The hood of a gas griddle needs a handle that a bare hand can hold while the fire burns. We build 20,000 a year.

Measure from the hood's middle and its flat front face. Two stainless feet stand on the hood, from 296 to 336 mm either side of the middle. Their outer faces, to which the handle is welded, are 25 mm tall and slope at 25°: 25 mm out at their inner ends, 6 mm at their outer ends. The feet may reach 70 °C in 20 °C air. Welded caps will close any open end.

Leave at least 75 mm for the hand at the middle, stay within 150 mm of the hood and inside its 976 mm width. The lift is 60 N at the middle. It stands in the rain and is seen first by every buyer.

The grip must stay cool, so heat has to die away between feet and hand. A thin stainless tube does this: 25 × 15 mm, with a 1.2 mm wall. With 16 W/m·K in the metal and 10 W/m²·K to the air, the rise falls to about a tenth in 100 mm. The feet's 50 K becomes about 5 K. In aluminium about half would remain.

The tube is bent to a shallow bow of 850 mm radius, with a 150 mm knee near each end and a straight 126 mm arm that lies on the foot's 25° slope. The bow ends about 100 mm from the feet, and its middle leaves 91 mm for the hand.

The 25 mm side stands upright for the lift: 60 N over 632 mm gives 9.5 N·m, or 18 MPa. A 3 mm hole underneath, at the middle, vents the tube while its caps are welded on, and drains it later. The stainless needs no paint.

The model, in FreeCAD:

```python
"""Hood handle. A thin stainless tube: heat from the feet dies away within 100 mm, and the bow stays cool.

x = 0 is the hood's middle, and its flat front face lies at y = -294, with the handle out toward -y.
z is up, from the handle's mid-height.
"""

import math

import FreeCAD as App
import Part
from FreeCAD import Vector

HANDLE_H = 25
HANDLE_T = 15
HANDLE_R = 3
HANDLE_Y = -393
HANDLE_WALL = 1.2
HANDLE_VENT = 3
HANDLE_BOW, HANDLE_KNEE, HANDLE_ARM = (850, 13.5), (150, 11.5), 126  # radius and angle of the bends; straight end


def bend(start, heading, radius, angle):
    """The point reached by a left-hand bend that leaves start at the given heading."""
    a, b = math.radians(heading), math.radians(heading + angle)
    return start + Vector(
        radius * (math.sin(b) - math.sin(a)),
        radius * (math.cos(a) - math.cos(b)),
        0,
    )


def handle_line():
    """The middle line of the right half."""
    start = Vector(0, HANDLE_Y, 0)
    bow_r, bow_angle = HANDLE_BOW
    knee_r, knee_angle = HANDLE_KNEE
    bow_end = bend(start, 0, bow_r, bow_angle)
    knee_end = bend(bow_end, bow_angle, knee_r, knee_angle)
    heading = math.radians(bow_angle + knee_angle)
    arm_end = knee_end + Vector(HANDLE_ARM * math.cos(heading), HANDLE_ARM * math.sin(heading), 0)
    bow = Part.Arc(start, bend(start, 0, bow_r, bow_angle / 2), bow_end)
    knee = Part.Arc(bow_end, bend(bow_end, bow_angle, knee_r, knee_angle / 2), knee_end)
    arm = Part.LineSegment(knee_end, arm_end)
    return Part.Wire([bow.toShape(), knee.toShape(), arm.toShape()])


def handle_bar(corner_r):
    """The right half as a solid bar, grown by corner_r around the core of the section."""
    y = HANDLE_T / 2 - HANDLE_R
    z = HANDLE_H / 2 - HANDLE_R
    core = Part.makePolygon([
        Vector(0, HANDLE_Y - y, -z),
        Vector(0, HANDLE_Y + y, -z),
        Vector(0, HANDLE_Y + y, z),
        Vector(0, HANDLE_Y - y, z),
        Vector(0, HANDLE_Y - y, -z),
    ])
    section = core.makeOffset2D(corner_r).Wires[0]
    return handle_line().makePipeShell([section], True, False, 1)


def pierce(body, place, d, reach=5):
    tool = Part.makeCylinder(d / 2, 2 * reach, place - Vector(0, 0, reach))
    return body.cut(tool)


handle = handle_bar(HANDLE_R).cut(handle_bar(HANDLE_R - HANDLE_WALL))
handle = handle.fuse(handle.mirror(Vector(0, 0, 0), Vector(1, 0, 0))).removeSplitter()
handle = pierce(handle, Vector(0, HANDLE_Y, -HANDLE_H / 2), HANDLE_VENT)

result = handle
Part.show(result)
```
